We need the lengthwise members of a small forklift's welded frame, 800 a year, four to a truck. They lie in pairs, 108 mm between centres, under a 10 mm ledge plate that is welded along their tops.

Measure from the front. A 12 mm front plate closes the member at 0, and an 80 mm high cross tube closes it at 693 mm; both are welded on all round. A second cross tube, also 80 mm high and level with the first, meets the side of the inner members, centred at 283 mm. It brings the push of the lifting ram, up to 13.5 kN downward on each inner member. The cross tube's length will follow your width. The frame is painted after welding and works indoors.

The rail is a beam closed at both ends, so a plain rectangular tube does the job: 60 × 80 mm with a 4 mm wall, sawn square to 693 mm. The 80 mm height matches the cross tubes. The rail's corners are rounded to 6 mm, which leaves 68 mm of flat side: the second cross tube's upright walls take fillets there, and its top and bottom seams are filled flush over the rounding before the ledge goes on. The rear cross tube's corners are rounded alike, so the seams above and below the rail's rear end are filled in the same way.

Taken as resting on its ends alone, without help from the ledge, the inner rail sees 13.5 kN × 283 × 410 / 693 = 2.26 kN m. Its section modulus is about 22,500 mm³, so the stress is 100 MPa. Ordinary S235 is enough, and all four rails can be alike.

Welding shuts the tube at both ends. A 6 mm hole at mid-length lets the hot air out. It goes through one 60 mm wall only, which is turned down so that water does not collect in it.

CAD program (CadQuery, mm):

```python
"""Frame rail."""

import cadquery as cq

FRAME_Y0 = 45
FRAME_Y1 = 790
RAIL_W = 60
RAIL_H = 80
RAIL_WALL = 4
FRONT_T = 12
TAIL_W = 40
RAIL_L = FRAME_Y1 - TAIL_W - FRAME_Y0 - FRONT_T
VENT_D = 6


def rounded_bar(w, h, r, length):
    return cq.Workplane("XY").rect(w, h).extrude(length).edges("|Z").fillet(r)


w = RAIL_W
h = RAIL_H
wall = RAIL_WALL
length = RAIL_L

outer = rounded_bar(w, h, 1.5 * wall, length)
bore = rounded_bar(w - 2 * wall, h - 2 * wall, 0.5 * wall, length)
vent = cq.Workplane("XZ", origin=(0, 0, length / 2)).circle(VENT_D / 2).extrude(h / 2)

result = outer.cut(bore).cut(vent)
```
